- A tilting grinding spindle hangs in a hardened steel ring. Air and springs press that ring forward with up to 815 N; this part is the seat that it rests and rocks on.
- Contact: a flat plane (the datum), on a circle of 120 mm. At 5° of tilt, in any direction, the whole force stands on a short piece of that circle.
- Carrier: an aluminium ring with a 125 mm bore and a shoulder 6 mm ahead of the contact plane, open to 113 mm. The bore is 3 mm deep, so it holds the front half of the seat, and the rear half stands free.
- Through the middle passes the spindle's clamp flange, which swings out to 55.7 mm from the axis.
- The seat sets the spindle's centre position, so it must stay flat over years of knocks.
- Greased, behind rubber boots. 300 a year.

Aluminium would dent where the rim stands at full tilt, so the seat is a separate ring of 100Cr6: turned, hardened, then ground on both faces and the rim. Hardening moves a thin ring, and grinding afterwards makes it flat and parallel again.

The section is a plain rectangle, 6 mm thick to fill the space from shoulder to contact plane. The bore is 113 mm, which leaves 0.8 mm a side round the swinging flange. The outside is 124.9 mm, 0.05 mm a side under its bore, for a film of adhesive. The bond only has to keep the ring in place, because the floating ring can only press it onto the shoulder; no screw heads interrupt the face.

Chamfers of 0.6 mm leave the flat running from 114.2 to 123.7 mm, so the 120 mm contact circle keeps almost 2 mm of support outside it.

The part in build123d (millimetres):

```python
"""Seat ring. Bonded in its bore; the air presses it on the shoulder."""

from build123d import *

EDGE = 0.4
SEAT_D, SEAT_BORE, SEAT_T = 125, 113, 6
BOND = 0.1  # off the diameter: a glue line of 0.05 a side


class Round(float):
    """Marks a corner of a section that is rounded rather than chamfered."""


def half_section(*corners):
    """The sketch of a round piece: corners (diameter, z), with a chamfer or a Round as third number."""
    with BuildSketch(Plane.XZ) as sketch:
        with BuildLine():
            Polyline(*[(d / 2, z) for d, z, *_ in corners], close=True)
        make_face()
        for d, z, size in (corner for corner in corners if len(corner) == 3):
            vertex = sketch.vertices().sort_by_distance((d / 2, z, 0))[0]
            (fillet if isinstance(size, Round) else chamfer)(vertex, float(size))
    return sketch.sketch


def ring_section(bore, d, length, edge=EDGE):
    return half_section((bore, 0, edge), (d, 0, edge), (d, length, edge), (bore, length, edge))


with BuildPart() as ring:
    revolve(ring_section(SEAT_BORE, SEAT_D - BOND, SEAT_T, 0.6), Axis.Z)

result = ring.part
```
